- Pulls down the shoe that locks a rotary table, tightened by a handle in its head.
- Datum: the iron body's seat. M6 thread in the body, 13 mm deep from the datum.
- The shoe's top is at 12.7 mm, with a 0.5 mm shim of 10 mm diameter on it; hole 6.4 mm.
- The handle screws in crosswise with an M6 stud, 9 mm long. It is up to 9.5 mm thick and must sweep over a ledge at 14 mm.
- The table's work face is at 27 mm; the bolt must stay below it.
- 3 N m at the handle gives 2.4 kN of pull, many times a day.
- Coolant. 3,000 a year.

Shoe and shim put the underside of the head at about 13.2 mm. A 24 mm shank then has some 10.8 mm of thread in the iron, 1.8 times its diameter, and stops short of the hole's end.

The head is 10 mm across, so the handle's stud stays inside it, and 11 mm high. Its cross hole is 6.5 mm up. That carries the handle about 1 mm over the ledge, and the head still ends below the work face.

The weakest section is the 4.5 mm relief under the head: 2,400 N / 15.9 mm² = 151 MPa in tension, with twisting on top at every use. I therefore choose 42CrMo4 over free-cutting steel. The bolt is turned from bar, cross-tapped and plated.

The part in build123d (millimetres):

```python
"""Clamp bolt, head up. z = 0 is the underside of the head, about 13.2 mm above the body's seat."""

from math import cos, radians, sin
from build123d import *

EDGE = 0.5
PITCH = {3: 0.5, 4: 0.7, 5: 0.8, 6: 1, 12: 1, 30: 1.5}  # of the metric threads used
TABLE_D = 110
BOLT_HEAD_D = 10
BOLT_HEAD_H = 11
HANDLE_Z = 6.5
BOLT_L = 24
RELIEF_W = 1.5


def polar(r, angle):
    return r * cos(radians(angle)), r * sin(radians(angle))


def radial(r, angle, z):
    """A plane on a round face, looking outward."""
    return Plane((*polar(r, angle), z), z_dir=(*polar(1, angle), 0))


def barrel(d, z0, z1, on=Plane.XY, mode=Mode.ADD):
    """A round step of the piece that is being built."""
    with Locations(on.offset((z0 + z1) / 2)):
        Cylinder(d / 2, z1 - z0, mode=mode)


def bore(d, z0, z1, on=Plane.XY):
    barrel(d, z0, z1, on, Mode.SUBTRACT)


def groove(d, z0, z1, on=Plane.XY):
    """Necks the piece down to d."""
    with BuildSketch(on.offset(z0), mode=Mode.PRIVATE) as ring:
        Circle(TABLE_D)
        Circle(d / 2, mode=Mode.SUBTRACT)
    extrude(ring.sketch, z1 - z0, mode=Mode.SUBTRACT)


def relief(m, shoulder):
    """The undercut between a thread and the shoulder above it."""
    return m - 1.5 * PITCH[m], shoulder - RELIEF_W, shoulder


def rims(*places):
    """The round edges at these (diameter, height) places."""
    return [e for e in edges().filter_by(GeomType.CIRCLE)
            if any(abs(2 * e.radius - d) + abs(e.arc_center.Z - z) < 0.001 for d, z in places)]


with BuildPart() as bolt:
    barrel(BOLT_HEAD_D, 0, BOLT_HEAD_H)
    barrel(6, -BOLT_L, 0)
    groove(*relief(6, 0))
    chamfer(rims((BOLT_HEAD_D, BOLT_HEAD_H), (6, -BOLT_L)), EDGE)
    bore(6, -BOLT_HEAD_D, BOLT_HEAD_D, radial(0, 0, HANDLE_Z))

result = bolt.part
```
